Ten of these a year will anchor the lap belts of a single-seat aircraft, one on each side of the seat. The lug stands on the outer face of a floor rail, an aluminium box 50 mm wide and 100 mm high with 2 mm walls. The belt's end lies on the lug's outer side, held by an M10 screw that runs crosswise, 16 mm above the rail's top. In a 6 g forward stop with a 150 kg passenger, each belt end pulls with 7.5 kN, leaning 42° forward of vertical and about 28° inward. The rail's metal yields at 115 MPa beside a weld.

The inward part of the pull, about 3.5 kN, bears on the lug's top edge, 36 mm above the rail, and tries to fold it over. A plate 8 mm thick and 60 mm wide at the rail's top would see 3,500 × 36 / 640 = 197 MPa. That is 1.7 times the 115 MPa left beside a weld, and even yielded right through, such a plate bears only 110 of the 126 N m: it folds toward the belt. With a lap of 30 mm, its foot also pulls the rail's thin wall outward with 126 / 0.03 = 4,200 N. The upward part of the pull, 4.9 kN on the lug's outer face, adds to both. The lug is therefore 12 mm thick and 80 mm wide from the rail's top down, and laps the wall by 80 mm. The belt's middle then lies 7.5 mm from the plate's middle and 13.5 mm from the wall. Both parts of the pull together bend the plate with 126 + 4.9 × 7.5 = 163 N m, which gives 163,000 / 1,880 = 87 MPa with its edges rounded, and the foot pulls with (126 + 4.9 × 13.5) / 0.08 = 2,400 N. Across the screw's hole the plate is narrower, and 3.5 × 20 + 4.9 × 7.5 = 107 N m give 107,000 / 1,140 = 94 MPa. Both stay under 115 MPa. Plate, belt end and lock nut take 12 + 3 + 11.4 = 26.4 mm, so the screw's designer is asked for an M10 screw 30 mm long in place of 25 mm. A pull test must still show whether lug, weld and wall hold.

6061 plate welds directly to the rail. The shape is flat, so it is laser-cut, rounded along its upper edge with a corner-rounding cutter and tumbled, and one piece serves both sides when turned over.

The thin wall of the rail is the weaker partner. The lug therefore widens from 36 mm at the top to 80 mm at the rail's top and laps the wall by 80 mm, which gives a long weld. The 11 mm hole clears the M10 screw. The corners at top and foot are rounded to 8 mm because webbing and hands pass close by. The belt leans forward, so it is drawn over the top edge, the front corner and part of the front slope. Left square across the plate's thickness, these may cut the webbing, and tumbling only breaks them: the whole edge above the rail is therefore rounded to 3 mm on both faces.

The model is in OpenSCAD:

```openscad
// Belt lug. Laps the outer wall of a rail; the belt's screw is at its origin, y is up and z runs through the plate.

$fn = 96;
eps = 0.01;

RAIL_TOP = 430;
BELT_LUG_AT = [-170, RAIL_TOP + 16];
BELT_LUG_T = 12;
BELT_LUG_W = 80;
BELT_LUG_LAP = 80;
BELT_LUG_ROUND = 3;  // on both faces, where the belt is drawn over the edge

corner = 8;
foot = RAIL_TOP - BELT_LUG_LAP - BELT_LUG_AT[1];
half = BELT_LUG_W / 2;
rail_top = RAIL_TOP - BELT_LUG_AT[1];

// The slopes reach full width at the rail's top. They are drawn on past the foot and rounded, and then the plate is cut to width,
//   so that the edges along the weld stay square
x = 18 + 4 * (half - 18);
y = 20 - 4 * (20 - rail_top);
slope = atan2(20 - y, x - 18);

// A disc with both rims rounded, for one corner of the plate
module rounded_disc() {
    rotate_extrude()
        hull() {
            square([corner - BELT_LUG_ROUND, BELT_LUG_T]);
            for (z = [BELT_LUG_ROUND, BELT_LUG_T - BELT_LUG_ROUND])
                translate([corner - BELT_LUG_ROUND, z])
                    circle(BELT_LUG_ROUND);
        }
}

module sloped_plate() {
    top_x = 18 - corner * tan(slope / 2);
    bottom_x = x - corner / tan(slope / 2);
    hull()
        for (side = [-1, 1]) {
            translate([side * bottom_x, y + corner, 0]) rounded_disc();
            translate([side * top_x, 20 - corner, 0]) rounded_disc();
        }
}

difference() {
    intersection() {
        sloped_plate();
        translate([0, 0, -BELT_LUG_T])
            linear_extrude(3 * BELT_LUG_T)
                offset(r = corner) offset(delta = -corner)
                    translate([-half, foot])
                        square([BELT_LUG_W, 40 - foot]);
    }
    translate([0, 0, -eps])
        cylinder(d = 11, h = BELT_LUG_T + 2 * eps);
}
```
